- Two of these in each wing of a cargo drone join a thin outer spar to the wide inner spar that it enters.
- Inner spar: carbon tube with an 81 mm bore.
- Outer spar: carbon tube, 50 mm outside diameter, parallel to it, with its axis 13 mm lower.
- The two spacers stand about 250 mm apart.
- In a 3 g gust the outer one is pressed upwards with 2.4 kN, and the inner one downwards with 1.8 kN.
- Dry, closed in for life; never replaced.
- 96 a year.

The two tubes leave an eccentric ring between them, 80.7 mm outside with a 50.2 mm hole 13 mm below the middle. That leaves room for glue at both faces. What remains to choose is the material and the thickness.

At 9 mm the upward load presses on the hole's edge with 2400 / (50 × 9) = 5.3 MPa, which plywood bears. The thickness also gives each tube a glue line 9 mm wide. Plywood bonds well to carbon and doesn't corrode against it, as bare aluminium would.

The ring is 28 mm wide above the spar, where the larger load goes. Below it only 2 mm is left. That is acceptable, because the inner spacer's load crosses this thin part in plain compression, straight into the tube's wall. A laser cuts the outline and the hole in one setting, so the offset is the same in every piece.

The model, in build123d:

```python
"""Spar spacer."""

from build123d import *

BOND = 0.15
PLY = 3
PLAY = 0.2
MOTOR_DECK = 9
MAIN_TUBE = (-14, -18, 87, 84.2)
INNER_SPAR_D = 84
SPAR_WALL = 1.5
SPAR_D = 50
SPAR_Z = -31


def holes(*rows):
    for u, v, d in rows:
        with Locations((u, v)):
            Circle(d / 2, mode=Mode.SUBTRACT)


def flat(sketch, thickness=PLY):
    with BuildPart() as plate:
        extrude(sketch.sketch, thickness / 2, dir=(0, 0, 1), both=True)
    return plate.part


with BuildSketch() as sketch:
    Circle(INNER_SPAR_D / 2 - SPAR_WALL - BOND)
    holes((0, SPAR_Z - MAIN_TUBE[1], SPAR_D + PLAY))

result = flat(sketch, MOTOR_DECK)
```
